- Job: make the front of a busbar fuse base finger-safe, yet come off with a screwdriver for retightening.
- Datum: X from mid-width, Y from the lower end, Z forward from the bars.
- It rests on the base's end walls at Z = 23.5, Y = 0 and 160.
- Ledges to grip: centred at X = 0 (lower end) and X = -2.5 (upper end), inner face 3.9 from the end, underside at Z = 8, between guides 6.2 apart.
- Screw caps, 23.5 across, pass at X = -2.5, Y = 21, 81, 141.
- Screw heads, 5.5 across, reach Z = 25.4 at radius 15 from each cap axis, at 58 and 238 degrees.
- Terminal parts reach Z = 32.2 near Y = 45, 105 and 117.
- Live rings reach X = 9.0. Beside them, cables lie beyond X = 10.3, and the wall between ends at Z = 19.3.
- Room: 36 x 180, front at Z = 40.
- 400 V, V-0; 100,000 a year.

Snap arms that are levered open need a tough plastic, so the cover is moulded in PC V0 in a two-part mould.

Each arm has a 0.9 barb with a flat top that locks under its ledge. It is about 1.8 thick at the rim's level and 15.8 long below it, so riding over the ledge strains it by 1.5 x 1.8 x 0.8 / 15.8² = 0.9%. A 9 mm wide slot above each arm lets the blade in and also lets the mould form the barb.

Three collars leave at least 24.2 mm for the caps. Notches 2.6 high at their feet clear the screw heads.

The floor is 1.5 thick with its underside at Z = 30.5, too low for the terminal parts. Two raised fields lift it to 32.5 there and carry the labels.

An apron from X = 9.1 to 10.3 drops to Z = 18.5, past the top of the wall, and shuts the live rings off from the cables. A second one laps the opposite side.

The model, in build123d:

```python
"""Cover."""

from math import radians, tan
from build123d import *

LENGTH = 160
WIDTH = 36
FRONT = 36
DRAFT, PLAY, WALL, CORNER = 0.5, 0.2, 1.5, 1
SLACK = 0.3  # where the tolerances of two mouldings add up
PITCH = 60
AXIS_X, FIRST_Y = -2.5, 21
POLES = [(AXIS_X, FIRST_Y + i * PITCH) for i in range(3)]
FIELDS = [(x, y + PITCH / 2) for x, y in POLES[:2]]
SLANT = 30  # the terminals open at this slant into the cable channel
FIX_ANGLE = 58 - SLANT
END_T = 2.5
COVER_Z = 23.5
HOOD_X = (1, 10.3)
HOOD_Y = (150, 158.6)
RIM, FLOOR_Z = 1.3, 32
COLLAR_Z, COLLAR_R, OPENING_R, SKIRT_R, SKIRT_GAP = 35, 13.5, 12.2, 16.8, 14.6
NOTCH_W, NOTCH_H = 6, 2.6
APRON_T, APRON_IN, APRON_Z, SIDE_APRON_Z = 1.2, 2.4, 18.5, 15.5
PAD_X, PAD_L, PAD_Z, GROOVE = 10.3, 21, 34, 0.8
SLOT_W, SLOT_IN, STUB_X = 9, 4, -10.5
CATCHES = [Pos(0, 0), Pos(AXIS_X, LENGTH) * Rot(0, 0, 180)]
CATCH_W, CATCH_T, CATCH_NECK, CATCH_Z, BARB, BARB_LEAD = 6, 1.2, 1.9, 8, 0.9, 2.8


def span(x0, x1, y0, y1, mode=Mode.ADD):
    """A rectangle by its edges, in the open sketch."""
    Polygon((x0, y0), (x1, y0), (x1, y1), (x0, y1), align=None, mode=mode)


def level(z):
    return Plane.XY.offset(z)


def rib(x0, x1, y0, y1, root, tip, corner=0):
    """A block that narrows by the draft from its root to its tip."""
    with BuildPart() as block:
        with BuildSketch() as outline:
            Rectangle(x1 - x0, y1 - y0)
            if corner:
                fillet(outline.vertices(), corner)
        extrude(amount=abs(tip - root), taper=DRAFT)
    return Pos((x0 + x1) / 2, (y0 + y1) / 2, root) * Rot(180 * (tip < root), 0, 0) * block.part


def pin(radius, root, tip):
    """A round pin that narrows by the draft from its root to its tip."""
    height = abs(tip - root)
    cone = Solid.make_cone(radius, radius - height * tan(radians(DRAFT)), height)
    return Pos(0, 0, root) * Rot(180 * (tip < root), 0, 0) * cone


def collar():
    """The guard round a screw cap, with a sloping skirt on either side."""
    under, lean = FLOOR_Z - WALL, (COLLAR_Z - COVER_Z) * tan(radians(DRAFT))
    with BuildPart() as part:
        with BuildSketch(Plane.XZ):
            Polygon((COLLAR_R - lean, FLOOR_Z), (SKIRT_R, FLOOR_Z), (COLLAR_R - lean, COLLAR_Z), align=None)
        revolve()
        with BuildSketch(level(FLOOR_Z)):
            Rectangle(SKIRT_GAP, PITCH)
            span(-WIDTH, RIM / 2 - WIDTH / 2 - AXIS_X, -SKIRT_R, SKIRT_R)
        extrude(amount=FRONT - FLOOR_Z, mode=Mode.SUBTRACT)
        with BuildSketch(Plane.XZ):
            Polygon((OPENING_R - lean, COVER_Z), (COLLAR_R - lean, COVER_Z), (COLLAR_R, under), (COLLAR_R, FLOOR_Z),
                    (COLLAR_R - lean, COLLAR_Z), (OPENING_R, COLLAR_Z), align=None)
        revolve()
        # notches clear the heads of the contact screws
        with PolarLocations(COLLAR_R, 2, SLANT + FIX_ANGLE):
            add(rib(-NOTCH_W / 2, NOTCH_W / 2, -NOTCH_W / 2, NOTCH_W / 2, COVER_Z, COVER_Z + NOTCH_H), mode=Mode.SUBTRACT)
    return part.part


def catch():
    """A barbed arm behind a slot, through which a screwdriver levers it free"""
    under, grip, lean = FLOOR_Z - WALL, CATCH_Z - SLACK, PLAY
    with BuildPart() as part:
        with BuildSketch(Plane.YZ):
            Polygon((SLOT_IN, grip), (SLOT_IN - BARB, grip), (SLOT_IN - BARB, grip - BARB), (SLOT_IN + lean, grip - BARB_LEAD),
                    (SLOT_IN + CATCH_T - lean, grip - BARB_LEAD), (SLOT_IN + CATCH_NECK, COVER_Z),
                    (SLOT_IN + 2 * CATCH_T - lean, COVER_Z), (SLOT_IN + 2 * CATCH_T, under), (SLOT_IN + lean, under), align=None)
        extrude(amount=CATCH_W, both=True)
        add(rib(-CATCH_W / 2, CATCH_W / 2, 0, 2 * SLOT_IN, under, 0), mode=Mode.INTERSECT)
    return part.part


def cover_hollows():
    """The room behind the floor, and behind each label field."""
    inner, under = WIDTH / 2 - RIM, FLOOR_Z - WALL
    return [rib(-inner, inner, RIM, LENGTH - RIM, COVER_Z, under),
            *[rib(-inner + PLAY, PAD_X - WALL, y + WALL - PAD_L / 2, y + PAD_L / 2 - WALL, under, PAD_Z - WALL) for _, y in FIELDS]]


half, inner, under = WIDTH / 2, WIDTH / 2 - RIM, FLOOR_Z - WALL
with BuildPart() as cover:
    add(rib(-half, half, 0, LENGTH, COVER_Z, FRONT))
    add(rib(-inner, inner, RIM, LENGTH - RIM, FRONT, FLOOR_Z), mode=Mode.SUBTRACT)
    # raised label fields, each split by a groove
    with Locations(*[(0, y) for _, y in FIELDS]):
        add(rib(-inner - CORNER, PAD_X, -PAD_L / 2, PAD_L / 2, FLOOR_Z, PAD_Z, CORNER))
        add(rib(-inner + PLAY, PAD_X + WALL, -GROOVE / 2, GROOVE / 2, PAD_Z, PAD_Z - GROOVE / 2), mode=Mode.SUBTRACT)
    add(cover_hollows(), mode=Mode.SUBTRACT)
    # two aprons lap the body's walls, and shut the contacts off from fingers and from the cables
    add(rib(-half, -inner, APRON_IN, LENGTH - APRON_IN, COVER_Z, SIDE_APRON_Z))
    add(rib(HOOD_X[1] - APRON_T, HOOD_X[1], END_T + PLAY, HOOD_Y[0] - PLAY, under, APRON_Z))
    with Locations(*POLES):
        add(pin(OPENING_R + PLAY, FLOOR_Z, COVER_Z + CORNER), mode=Mode.SUBTRACT)
    with BuildSketch(level(under)):
        with Locations(*POLES):
            Circle(COLLAR_R)
        with Locations(*CATCHES):
            span(-SLOT_W / 2, SLOT_W / 2, WALL, SLOT_IN + PLAY)
    extrude(amount=WALL, mode=Mode.SUBTRACT)
    with Locations(*POLES):
        add(collar())
        # a web ties the collar to the near wall
        add(rib(-inner - AXIS_X - PLAY, -OPENING_R - PLAY, -SLOT_W / 2, SLOT_W / 2, under, COVER_Z))
    with Locations(*CATCHES):
        add(catch())
    add(rib(STUB_X, STUB_X + CATCH_T, RIM, SLOT_IN, FLOOR_Z, PAD_Z))

result = cover.part
```
